A bench-top filling machine has a base of 2 mm stainless sheet. On its deck stand an air cylinder and the barrel that it empties. A stiffener under the deck must keep the two in line.

Datum: x from the base's rear end, y from its centreline, z down from the deck's underside.

- Push of 1,178 N along the centreline, 62 mm above z = 0, between the cylinder's mounts (x = 25, 382) and those of barrel and valve (x = 475, 709, 823).
- Each mount has two M6 screws from below, at y = ±24. One more M6 passes the deck at x = 309, y = −26.
- Bow under load: 0.3 mm at most.
- It also carries two relays on the −y side (M3 at x = 121, 159, 181, 219, z = 29) and an air valve on the +y side (M4 at x = 739, 761, z = 28).
- Free space: x = 2 to 848, z to 80. Cable grommets 13.6 mm across sit at y = −50.
- Damp, wiped down. 500 a year.

The job is bending stiffness in a shallow space, with side walls to hang things on. A channel, open downwards, does both. It is laser-cut from 3 mm 304 sheet, folded on a press brake and passivated, so damp does not matter.

The section is 86 x 50 mm and 830 mm long. At a pair of screw holes its second moment is about 126,000 mm⁴. The push acts 78 mm from the neutral axis: 1,178 N x 78 mm = 92 Nm, or 25 MPa of bending at the free edges. Between the holes the second moment is about 133,000 mm⁴. Even if the bending moment ran unchanged from the first mount to the last, x = 25 to 823, the bow would be 92 Nm x (798 mm)² / (8 x 193 GPa x 133,000 mm⁴) = 0.29 mm, just within the 0.3 mm allowed. In fact the moment fades towards both ends, so the bow is less.

The width is nearly all there is: the side stands at y = −43, and the grommets reach −43.2. The inside bend radius is 4 mm, above the sheet's thickness. The M6 holes end at most 29.3 mm from the centreline and the bends begin at 36, so folding does not distort them. The relay and valve holes are cut in the flat blank too.

The model, in CadQuery:

```python
"""Spine. z runs up from the bench; the deck's underside, z = 0 in the brief, is at 153 here."""

import cadquery as cq

CLEAR = {3: 3.4, 4: 4.5, 5: 5.5, 6: 6.6, 8: 9, 10: 11}
DECK = 155
SHEET = 2
UNDER = DECK - SHEET
SPINE_X, SPINE_W, SPINE_H, SPINE_T, SPINE_BEND = (10, 840), 86, 50, 3, 4
SPINE_SCREW = (309, -26)
SPOOL_X, SPOOL_Z, SPOOL_HOLES = 750, 112, [(-11, -13), (11, -13)]
RELAYS_X, RELAY_Z, RELAY_HOLES = (140, 200), 124, 38
PLATE_T = 14
FEET = (-24, 24)  # screws of the plates and saddles
DRIVE_X = 32
DRIVE_L = 343
PLATES_X = (DRIVE_X - PLATE_T, DRIVE_X + DRIVE_L)
SADDLES_X = (468, 702)
VALVE_X = 823
PEDESTAL_SCREWS = (-24, 24)

FOOT_SCREWS = [(x + PLATE_T / 2, y) for x in PLATES_X + SADDLES_X for y in FEET] + [(VALVE_X, y) for y in PEDESTAL_SCREWS]
RELAY_SCREWS = [(x + s * RELAY_HOLES / 2, RELAY_Z) for x in RELAYS_X for s in (-1, 1)]
SPOOL_SCREWS = [(SPOOL_X + x, SPOOL_Z - y) for x, y in SPOOL_HOLES]


def round_shouldered(start, end, width, low, high, radius):
    return (
        cq.Workplane("YZ", origin=(start, 0, (low + high) / 2))
        .rect(width, high - low)
        .extrude(end - start)
        .edges("|X and >Z")
        .fillet(radius)
    )


def make_channel(start, end, width, low, high, thickness, bend):
    outside = round_shouldered(start, end, width, low, high, bend + thickness)
    inside = round_shouldered(start, end, width - 2 * thickness, low, high - thickness, bend)
    return outside.cut(inside)


top_holes = (
    cq.Workplane("XY", origin=(0, 0, UNDER))
    .pushPoints(FOOT_SCREWS + [SPINE_SCREW])
    .circle(CLEAR[6] / 2)
    .extrude(-SPINE_T)
)
near_holes = (
    cq.Workplane("XZ", origin=(0, -SPINE_W / 2, 0))
    .pushPoints(RELAY_SCREWS)
    .circle(CLEAR[3] / 2)
    .extrude(-SPINE_T)
)
far_holes = (
    cq.Workplane("XZ", origin=(0, SPINE_W / 2, 0))
    .pushPoints(SPOOL_SCREWS)
    .circle(CLEAR[4] / 2)
    .extrude(SPINE_T)
)

result = (
    make_channel(*SPINE_X, SPINE_W, UNDER - SPINE_H, UNDER, SPINE_T, SPINE_BEND)
    .cut(top_holes)
    .cut(near_holes)
    .cut(far_holes)
)
```
